- Middle block of a gas-operated vacuum valve on the outside of a spin coater. It holds the seat and takes the house vacuum line.
- Datum: the face of the valve's base, on the piston's horizontal axis.
- Base, at 0: a 7 mm outlet on the axis, and a 2 mm pilot gas hole 17.5 mm above it. Both have O-rings in the base.
- Cap, at 28.5 mm: a 25.5 mm cylinder with a 26.1 mm mouth, and the pilot hole again at 17.5 mm, with its O-ring in the cap.
- Piston, shut: a 7.4 mm nose from 6.5 to 7.6 mm, an O-ring of 6.07 x 1.78 mm centred at 8.5 mm, an 11.2 mm rim at 9.4 mm, a 7 mm waist from 11 to 21.5 mm, a 12.6 mm stem, and its head from 33 mm. It lifts 2.5 mm.
- Four M4 screws at ±12, ±12 mm clamp the stack.
- Vacuum: 9.52 mm tube from the side, with a bought 5/8-20 compression nut.
- Pilot gas up to 4.8 bar; solvent vapour.
- 400 a year.

Piston, seat and cylinder must share one axis, or the piston binds. The 12.8 mm stem bore, the seat and a 25.4 mm spigot are therefore milled from one zero. The spigot enters the cap's cylinder by 4 mm, centres it and carries its O-ring. It ends 0.5 mm short of the piston's head, so pilot gas can get under the head.

The seat is a 90° cone from 12 down to 7.8 mm. The piston's 11.2 mm rim lands on it and takes the closing force, while the O-ring is squeezed by only about 0.4 mm.

Polypropylene stands the solvent vapour inside and spills outside. The inlet neck is milled from the same block, then bored and threaded on a lathe, so there is no joint to leak. It enters 16 mm from the base, level with the piston's waist. A 2 mm hole, 17.5 mm above the axis, passes the pilot gas straight through to the cap.

The model, in CadQuery:

```python
"""Valve body. The threaded inlet for the compression nut is in one piece with it."""

import cadquery as cq

EDGE = 0.5
VALVE_W = 31.75
VALVE_H = 38.1
VALVE_L = 28.5
VALVE_HOLES = (24, 24)
INLET_AT = 16
INLET_L = 19
TUBE_SOCKET, SLEEVE_SOCKET = (9.6, 10), (11.6, 4)  # diameter and depth
CYLINDER_D = 25.5
VALVE_SPIGOT = 4
STEM_BORE = 12.8
SEAT_AT = 8.5
SEAT_BORE = 7.8
SEAT_CONE_D, SEAT_CONE_UP, INLET_BORE, PILOT_BORE = 12, 1.3, 7, 2
SPIGOT_RING_AT = 1.2
PASSAGE_Y = 17.5
RING = {"003": (1.42, 1.52), "008": (4.47, 1.78), "010": (6.07, 1.78), "011": (7.65, 1.78), "012": (9.25, 1.78), "014": (12.42, 1.78),
        "017": (17.17, 1.78), "020": (21.95, 1.78), "024": (28.3, 1.78), "028": (34.65, 1.78), "029": (37.82, 1.78),
        "031": (44.17, 1.78), "110": (9.19, 2.62), "117": (20.29, 2.62), "155": (101.27, 2.62), "173": (215.57, 2.62)}
GROOVE = {1.78: (2.4, 1.4), 2.62: (3.5, 2.1)}  # cord: groove's width, and the squeezed height
UN58 = 15.88  # 5/8-20 UN, for the compression nut of a 3/8 inch tube
CLEARANCE = {2.5: 2.9, 3: 3.4, 4: 4.5, 5: 5.5, 6: 6.6}
VALVE_SCREW = (4, 65)


def level(z):
    return cq.Workplane("XY", origin=(0, 0, z))


def radial_groove(size, mate_d, z):
    """The groove of an O-ring on a shaft that seals on the bore mate_d."""
    width, height = GROOVE[RING[size][1]]
    return level(z - width / 2).circle(mate_d / 2 + 1).circle(mate_d / 2 - height).extrude(width)


top, spigot_r = VALVE_L + VALVE_SPIGOT, CYLINDER_D / 2 - 0.05
mouth = cq.Workplane("YZ", origin=(VALVE_W / 2 + INLET_L, 0, INLET_AT))

block = (
    cq.Workplane("XY", origin=(0, (VALVE_H - VALVE_W) / 2, 0))
    .box(VALVE_W, VALVE_H, VALVE_L, centered=(True, True, False))
    .edges("|Z")
    .fillet(1)
    .copyWorkplane(level(VALVE_L))
    .rarray(*VALVE_HOLES, 2, 2)
    .hole(CLEARANCE[VALVE_SCREW[0]], VALVE_L)
)
spigot = level(0).circle(spigot_r).extrude(top)
inlet = mouth.circle(UN58 / 2).extrude(-INLET_L).edges(">X").chamfer(1)

body = (
    block.union(spigot)
    .union(inlet)
    .cut(radial_groove("020", CYLINDER_D, VALVE_L + SPIGOT_RING_AT))
    .copyWorkplane(level(top))
    .cskHole(STEM_BORE, STEM_BORE + 2 * EDGE, 60, top - SEAT_AT - SEAT_CONE_UP)
    .copyWorkplane(level(SEAT_AT + SEAT_CONE_UP))
    .cskHole(SEAT_BORE, SEAT_CONE_D, 90, SEAT_AT + SEAT_CONE_UP)
    .copyWorkplane(mouth)
    .hole(*SLEEVE_SOCKET)
    .copyWorkplane(mouth)
    .hole(*TUBE_SOCKET)
    .copyWorkplane(mouth)
    .hole(INLET_BORE, INLET_L + VALVE_W / 2)
    .copyWorkplane(level(VALVE_L))
    .pushPoints([(0, PASSAGE_Y)])
    .hole(PILOT_BORE, VALVE_L)
)

result = body
```
